Behind a toy robot's smoked faceplate, lamps must appear as two eyes and a smile, with everything else black. This part gives the light its shapes. Datum: its own centre, x sideways, y up, mm. Eye centres are at (±32, 7.5). In each eye the lamps stand, from its centre, at (±15.2, ±19.6) for an outline in four parts, and at (−4.8, 6.5) and (6.3, −11.7) for two highlights. One more, for the smile, is at (0, −35.5).

The part lies on a translucent sheet bent to 164.5 radius about the upright axis. Two tapered pegs, nominally Ø3, come through at (0, 36) and (0, −20); at the part they are down to Ø2.8 and Ø2.7. The faceplate leaves 126 × 102 of room. Our tools can't leave strips narrower than 3.2 between openings in thin sheet. There is no load. Make 60,000 a year.

Thirteen openings are needed in something thin, black and curved. PET film 0.5 mm thick does it: cut flat on a steel-rule die, then curved hot to 165 mm radius so that it lies on the sheet behind without being forced.

Each eye is an upright ring 42 × 60 mm with a 5 mm line, cut into four arcs by bridges at top, bottom and sides. The bridges are 3.2 mm, the least the tools allow, so the ring still reads as one outline. Inside are an oval highlight of 14 × 20 mm and a round one of 11 mm, set apart so that the strips round them also stay above 3.2 mm. The smile is an arc 31 mm wide with a 3.2 mm line.

Seen from the front, the bent film measures 114 × 84 mm with 23 mm corners, which leaves about 4 mm of black outside the eyes. The die needs the unrolled shape, 116.4 mm wide, with the openings unrolled too; cut to the front view, the eyes' outer edges would end up 0.9 mm too far in. Two 3.3 mm holes fit the pegs and keep every opening over its lamp.

The part in CadQuery (millimetres):

```python
"""Face mask, about the middle of its outer face: x sideways, y up, z out of the face.
EYE_Z and SMILE_Z are heights on the robot, where the mask's centre is at 172; mask_outline takes that off."""

import math
import cadquery as cq

PLAY = 0.15
EYE_X, EYE_Z, EYE_W, EYE_H, EYE_LINE = 32, 179.5, 42, 60, 5
EYE_BRIDGE = 3.2  # the mask's webs are as narrow as its die allows
GLINT_AT, GLINT, SPARK_AT, SPARK_D = (-4.8, 6.5), (14, 20), (6.3, -11.7), 11  # set apart for the same webs
SMILE_Z, SMILE_R, SMILE_ARC, SMILE_LINE = 136.5, 18.5, 96, 3.2
MASK_T = 0.5
MASK_R = 165
MASK_SIZE = (114, 84)
MASK_CORNER = 23
MASK_AT = (0, -31.8, 172)
MASK_PEGS = (36, -20)
MASK_PEG_D = 3
CUT_DEPTH = 30  # of the outlines, half to each side of z = 0


def polar(radius, degrees):
    return radius * math.cos(math.radians(degrees)), radius * math.sin(math.radians(degrees))


def paired(*spots):
    return [(side * x, rest) for x, rest in spots for side in (1, -1)]


def level(x=0, y=0):
    """The workplane at the bottom of the outlines."""
    return cq.Workplane("XY", origin=(x, y, -CUT_DEPTH / 2))


def curved_strip(radius, thickness, length):
    """A ring about y, with the middle of its outer face at the origin."""
    return (
        cq.Workplane("XZ", origin=(0, length / 2, -radius))
        .circle(radius)
        .circle(radius - thickness)
        .extrude(length)
    )


def eye_ring(grow):
    return (
        level()
        .pushPoints(paired((EYE_X, EYE_Z)))
        .slot2D(EYE_H + 2 * grow, EYE_W + 2 * grow, 90)
        .extrude(CUT_DEPTH)
    )


def smile():
    start, end = 270 - SMILE_ARC / 2, 270 + SMILE_ARC / 2
    half = SMILE_LINE / 2
    outer, inner = SMILE_R + half, SMILE_R - half

    def tip(degrees, outward):
        x, y = polar(SMILE_R, degrees)
        dx, dy = polar(half, degrees + outward)
        return x + dx, y + dy

    return (
        level(0, SMILE_Z + SMILE_R)
        .moveTo(*polar(outer, start))
        .threePointArc(polar(outer, 270), polar(outer, end))
        .threePointArc(tip(end, 90), polar(inner, end))
        .threePointArc(polar(inner, 270), polar(inner, start))
        .threePointArc(tip(start, -90), polar(outer, start))
        .close()
        .extrude(CUT_DEPTH)
    )


def eye_bridges(width):
    eyes = paired((EYE_X, EYE_Z))
    upright = level().pushPoints(eyes).rect(width, EYE_H + 2).extrude(CUT_DEPTH)
    across = level().pushPoints(eyes).rect(EYE_W + 2, width).extrude(CUT_DEPTH)
    return upright.union(across)


def in_both_eyes(spot):
    return [(x + spot[0], z + spot[1]) for x, z in paired((EYE_X, EYE_Z))]


def face_lights():
    """The thirteen lit zones: four arcs, a glint and a spark in each eye, and the smile."""
    glints = level().pushPoints(in_both_eyes(GLINT_AT)).ellipse(GLINT[0] / 2, GLINT[1] / 2).extrude(CUT_DEPTH)
    sparks = level().pushPoints(in_both_eyes(SPARK_AT)).circle(SPARK_D / 2).extrude(CUT_DEPTH)
    return (
        eye_ring(0)
        .cut(eye_ring(-EYE_LINE))
        .cut(eye_bridges(EYE_BRIDGE))
        .union(glints)
        .union(sparks)
        .union(smile())
    )


def film_outline():
    return (
        cq.Workplane("XY")
        .box(*MASK_SIZE, CUT_DEPTH)
        .edges("|Z")
        .fillet(MASK_CORNER)
        .faces(">Z")
        .workplane(origin=(0, 0, 0))
        .pushPoints([(0, y) for y in MASK_PEGS])
        .hole(MASK_PEG_D + 2 * PLAY)
    )


def mask_outline():
    return film_outline().cut(face_lights().translate((0, -MASK_AT[2], 0)))


result = curved_strip(MASK_R, MASK_T, MASK_SIZE[1] + 2).intersect(mask_outline())
```
